Seals a vacuum chamber against the plate that closes it from below. Datum: the chamber's middle.

- Chamber: aluminium box, 370 × 256 mm outside, corner radius 16, rim 4.5 mm wide. Rim and inner posts are machined to one level.
- Six posts, 12 mm across, at x = 0 and ±88, y = ±48. They must support the plate when the vacuum pulls it in.
- Ten M4 screws at (±175, ±118), (±66, ±118) and (±66, 0). Each goes into a boss about 12 mm wide, level with the rim.
- The plate has 1.5 mm suction ports on a centred grid, 8 × 5 at 44 × 48 mm, except at (±66, 0). No port may be covered.
- Up to 60 kPa of vacuum; carton dust.
- 200 a year, plus spares changed by customers.

A narrow ring would seal the rim but leave a gap over the posts, and the plate would bow until it touched them. One full sheet puts the same thickness on rim, posts and screw bosses, so the plate stays flat and every screw is sealed.

The sheet is 1 mm NBR, meant to be squeezed by 15%, to 0.85 mm. Laser cutting needs no tool at this volume, and it makes the outline and all 48 holes in one go.

Each of the 38 ports gets a 12 mm hole. That leaves more than 5 mm round the port, so a gasket laid a little off still covers none. The screws pass through 4.5 mm holes, which also place the sheet.

The outline is 369 × 255 mm, 0.5 mm inside the chamber's edge all round, so no rubber sticks out where cartons pass.

The part in CadQuery (millimetres):

```python
"""Gripper gasket. Seals the chamber's rim and each screw, squeezed 15%."""

import cadquery as cq

GASKET = 1
GRIPPER = (370, 256, 42)
GRIPPER_CORNER = 16
PORTS = (8, 5)
PORT_PITCH = (44, 48)
GASKET_HOLE = 12
CLEAR = {3: 3.4, 4: 4.5, 5: 5.5, 6: 6.6, 8: 9, 10: 11, 12: 13.5}


def grid(counts, pitches, x=0):
    return [(x + (i - (counts[0] - 1) / 2) * pitches[0], (k - (counts[1] - 1) / 2) * pitches[1]) for i in range(counts[0]) for k in range(counts[1])]


RIM_SCREWS = [(x, y) for x in (-175, -66, 66, 175) for y in (-118, 118)]
INNER_SCREWS = [(-66, 0), (66, 0)]
PLATE_SCREWS = RIM_SCREWS + INNER_SCREWS


def port_spots():
    return [spot for spot in grid(PORTS, PORT_PITCH) if spot not in PLATE_SCREWS]


result = (
    cq.Workplane("XY")
    .box(GRIPPER[0] - 1, GRIPPER[1] - 1, GASKET, centered=(True, True, False))
    .edges("|Z")
    .fillet(GRIPPER_CORNER)
    .faces(">Z")
    .workplane(origin=(0, 0, 0))
    .pushPoints(port_spots())
    .hole(GASKET_HOLE)
    .faces(">Z")
    .workplane(origin=(0, 0, 0))
    .pushPoints(PLATE_SCREWS)
    .hole(CLEAR[4])
)
```
